Design the bottom piece of a magnetizing fixture. It lies flat on a bench, under a 9 mm base plate of 360 x 340. Positions are x, y from the bore axis, y to the rear.

- Four M6 rods end in it at ±85, ±45, 8.5 mm below its top. Each pulls up with 3.3 kN.
- Four M5 screws at ±165, ±20 reach 7 mm in.
- M8 bench bolts pass at ±170, ±110 and ±170, ±154.
- Bench pins, 8 mm and 30 tall, pass at ±165, 0 into locating blocks on the base plate. Only the blocks locate.
- Post screws at ±140, ±154, flush in the base plate, need a 4 mm key from below.
- M6 earth bolts project up to 3 mm at 110, -20; 126, -50; -25, 115; 40, 115; 90, 115 and 77, -121.7.
- A 48 mm nest comes out downwards on the axis, as do leaks, which must run off to the rear.

Forty a year.

The rods and block screws need threads, so this is aluminium 6061-T6, milled from 10 mm plate faced to 9. It matches the base plate's 360 x 340.

Nine millimetres gives the rods 8.5 mm of thread. With half the thread's cylinder in shear, 3,300 / (π x 6 x 8.5 / 2) = 41 MPa, which the alloy bears easily. Nothing then stands out below. Both plates use 18 mm of the pins, so 12 mm remain for the blocks.

The pin holes are 9 mm, 0.5 clear all round, so that this plate cannot compete with the blocks for location. The bench bolts have the same size.

Holes of 6.6 mm under the post screws admit the key but cover the heads. The same drill clears the earth bolts' tips.

The central hatch is 50 mm, 1 mm clear round the nest. A channel 12 wide and 2 deep runs from it along the underside to the rear edge, so leaked water is not trapped on the bench.

The part in FreeCAD (millimetres):

```python
"""Sole plate."""

import FreeCAD as App
import Part
from FreeCAD import Vector

CLEAR = {4: 4.5, 5: 5.5, 6: 6.6, 8: 9, 10: 11}  # clearance holes
EDGE = 0.5  # edge break
PLAY = 0.1  # in close seats
DEPTH = 340
BASE_WIDTH = 360
PLATE_T = 9
POST_X, POST_Y = 140, 154
GROOVE_W = 5.5
FRONT_T = 10
TONGUE_T = GROOVE_W - PLAY
MOUNT_X, MOUNT_Y = 170, 110
BLOCK_X = 165
BLOCK_SCREW_Y = 20
HATCH_D, DRAIN_W, DRAIN_H = 50, 12, 2  # the nest comes out here, and so do chips and leaked water
EARTH_LUGS = [(110, -20), (126, -50), (-25, 115), (40, 115), (90, 115)]  # socket, connector, lid, liner, cooler
FRONT = -POST_Y - TONGUE_T / 2
PORT_LEVEL = 39.5
BULKHEADS = [(59, PORT_LEVEL), (95, PORT_LEVEL)]
BULKHEAD_NUT = (24, 5)
STRAP_BOLT = 20
STRAP_X = (BULKHEADS[0][0] + BULKHEADS[1][0]) / 2
STRAP_BACK = FRONT_T + BULKHEAD_NUT[1]
EARTH_BOLTS = EARTH_LUGS + [(STRAP_X, FRONT + STRAP_BACK + STRAP_BOLT)]
ROD_X = 85
ROD_Y = 45


def corners(x, y):
    return [(-x, -y), (x, -y), (x, y), (-x, y)]


POSTS, RODS, BLOCK_SCREWS = corners(POST_X, POST_Y), corners(ROD_X, ROD_Y), corners(BLOCK_X, BLOCK_SCREW_Y)
BLOCKS = [(-BLOCK_X, 0), (BLOCK_X, 0)]
BENCH_HOLES = corners(MOUNT_X, MOUNT_Y) + corners(MOUNT_X, POST_Y) + BLOCKS


def drill(shape, places, d):
    return shape.cut([Part.makeCylinder(d / 2, PLATE_T + 2, Vector(x, y, -1)) for x, y in places])


def plate(width):
    box = Part.makeBox(width, DEPTH, PLATE_T, Vector(-width / 2, -DEPTH / 2, 0))
    level = [e for e in box.Edges if abs(e.Vertexes[0].Z - e.Vertexes[1].Z) < 1e-6]
    return box.makeChamfer(EDGE, level)


part = plate(BASE_WIDTH)
part = drill(part, BENCH_HOLES, CLEAR[8])
part = drill(part, BLOCK_SCREWS, 5)  # M5
part = drill(part, RODS, 6)  # M6
part = drill(part, POSTS + EARTH_BOLTS, CLEAR[6])  # for the post screws' key and the earth bolts' tips
part = drill(part, [(0, 0)], HATCH_D)
part = part.cut(Part.makeBox(DRAIN_W, DEPTH, DRAIN_H, Vector(-DRAIN_W / 2, 0, 0)))

result = part
Part.show(result)
```
